- Roof of an electrical cabinet that rides on a welding gantry.
- Datum: the middle of the cabinet's floor, z up.
- Cabinet shell: 750 (x) by 600 (y) outside, top edge at z = 1,025.
- The rear door's top edge is at z = 995, and it must open with the lid on.
- A control panel on the front reaches up to z = 985.
- Cables inside rise to about z = 1,020. An earth lead needs a stud under the roof, with room to bend.
- It must come off for service.
- M5 rivet nuts in the shell's two side walls take its screws, at y = -200 and 200, z = 1,011.
- Indoors: grinding dust and spatter, no rain.
- 40 a year.

The cables nearly reach the shell's edge, so the roof has to rise above it. It is a hipped roof of 2 mm S235. A flat top lies 62 mm above the shell's edge, four slopes fall at 50°, and each ends in a 24 mm skirt that laps the shell. The raised top leaves room for the earth stud and its lead.

The skirts measure 752 by 602 inside, which gives 1 mm of play a side. At 750 by 600, just what the shell measures outside, paint and the bends' tolerance could keep the lid from going on. With this play it can sink up to 2 mm before its slopes rest on the shell's edge, so each screw hole is an upright slot, 5.5 by 7.5 mm, that reaches 2 mm further up than a round hole would. Sunk that far, the skirts still clear the door by 4 mm.

All of it is one laser-cut blank with eight bends. The slopes are trimmed to leave a narrow open seam at each hip, so no hip needs welding. Only the M6 earth stud, which the model leaves out, is welded under the flat top, at x = 200, y = 0. Left open, the seams would let in fine dust, and as they are 2 to 4 mm wide, grit and spatter too. Steel dust conducts, so each seam is closed from inside with a bead of sealant, after painting and before the lid is fitted.

The skirts end at z = 1,001, 6 mm above the door and 16 mm above the panel. Two slots for M5 screws in each side skirt, 400 apart, hold the lid, so four screws and the earth lead's nut free it. With only the skirts' lower edges broken, their ends and the edges along the hips could still cut the hands that lift it. So all of these are broken 0.3 mm, on the flat blank before it is bent.

The model, in CadQuery:

```python
"""Cabinet lid. A hipped roof: four slopes, each with a skirt that laps the shell."""

import math
import cadquery as cq

SEAM = 1
LEG_WALL = 12
LEG_R = 40
CAB_W = 750
CAB_D = 600
CAB_H = 1025
LID_RISE, LID_SLOPE, LID_SKIRT, LID_T, LID_SCREW_Y = 62, 50, 24, 2, 200
LID_PLAY, LID_SINK = 1, 2  # play a side round the shell, and how far the lid can then sink
ISO_CLEAR = {3: 3.4, 4: 4.5, 5: 5.5, 6: 6.6, 8: 9, 10: 11, 12: 13.5, 16: 17.5, 20: 22}
BEND_R = {2: 2, 3: 3, 6: 8, 8: 10, 10: 12, LEG_WALL: LEG_R - LEG_WALL}  # inside radius for each sheet thickness
EDGE_BREAK = 0.3  # on the sheet's outer edges; with edge = 0 they stay as cut
MIDDLE = (0, 0)


def polar(r, angle, at=MIDDLE):
    return (at[0] + r * math.cos(math.radians(angle)), at[1] + r * math.sin(math.radians(angle)))


def past_bend(root, angle, t):
    """The plane of a flange's underside, bent down by angle. root lies on the sheet's underside: x along the bend, y off the edge."""
    a = math.radians(angle)
    normal = root.zDir * math.cos(a) + root.yDir * math.sin(a)
    return cq.Plane(root.origin + (normal - root.zDir) * BEND_R[t], root.xDir, normal)


def sheet_section(plane, y, width, t, edge, inset=0):
    """The sheet's section across the plane's y, smaller by inset all round. Its corners are broken by edge, measured along the bend."""
    x, low, high = width / 2 - inset, inset, t - inset
    half = [(x - edge, low), (x, low + edge), (x, high - edge), (x - edge, high)] if edge else [(x, low), (x, high)]
    points = half + [(-u, v) for u, v in reversed(half)]
    return cq.Wire.makePolygon([plane.toWorldCoords((u, y, v)) for u, v in points], close=True)


def broken_flange(root, width, angle, t, length, edge, spread=0):
    """A bend down and the flange after it, both with broken ends. Returns them and the root for a further bend at the far edge."""
    axis = root.origin - root.zDir * BEND_R[t]
    flange = cq.Workplane(obj=cq.Solid.revolve(sheet_section(root, 0, width, t, edge), [], angle, axis, axis - root.xDir))
    plane = past_bend(root, angle, t)
    # Two pieces that lean apart overlap to a flange that widens by spread at each end.
    for lean in {-spread, spread}:
        flange = flange.union(cq.Solid.extrudeLinear(sheet_section(plane, 0, width, t, edge), [], plane.yDir * length + plane.xDir * lean))
    return flange, cq.Plane(plane.origin + plane.yDir * length, plane.xDir, plane.zDir)


LID_SCREW_Z = CAB_H - LID_SKIRT / 2 - 2
LID_SCREWS_YZ = [(y, LID_SCREW_Z) for y in (-LID_SCREW_Y, LID_SCREW_Y)]
edge = EDGE_BREAK

slope, r = math.radians(LID_SLOPE), BEND_R[LID_T]
length = (LID_RISE - r * (1 - math.cos(slope)) - r * math.cos(slope)) / math.sin(slope)
run = r + length * math.cos(slope)
spread = run - r - SEAM  # sealant closes the seams from inside; it isn't drawn
wide, deep = CAB_W + 2 * LID_PLAY, CAB_D + 2 * LID_PLAY  # inside the skirts

part = cq.Workplane("XY", origin=(0, 0, CAB_H + LID_RISE)).box(
    wide - 2 * run, deep - 2 * run, LID_T, centered=(True, True, False)
)
for angle, (across, along) in zip((0, 90, 180, 270), 2 * [(deep, wide), (wide, deep)]):
    root = cq.Plane((*polar(across / 2 - run, angle + 90), CAB_H + LID_RISE), (*polar(1, angle), 0), (0, 0, 1))
    top = along / 2 - run
    roof, eave = broken_flange(root, 2 * top, LID_SLOPE, LID_T, length, edge, spread)
    skirt, brim = broken_flange(eave, 2 * (top + spread), 90 - LID_SLOPE, LID_T, LID_SKIRT - edge, edge)
    part = part.union(roof).union(skirt)
    if edge:  # the skirt's lower edges
        part = part.union(
            cq.Solid.makeLoft([sheet_section(brim, y, 2 * (top + spread), LID_T, edge, y) for y in (0, edge)], True)
        )

# upright slots, through both side skirts
slots = (
    cq.Workplane("YZ")
    .pushPoints([(y, z + LID_SINK / 2) for y, z in LID_SCREWS_YZ])
    .slot2D(LID_SINK + ISO_CLEAR[5], ISO_CLEAR[5], 90)
    .extrude(CAB_W, both=True)
)

result = part.cut(slots)
```
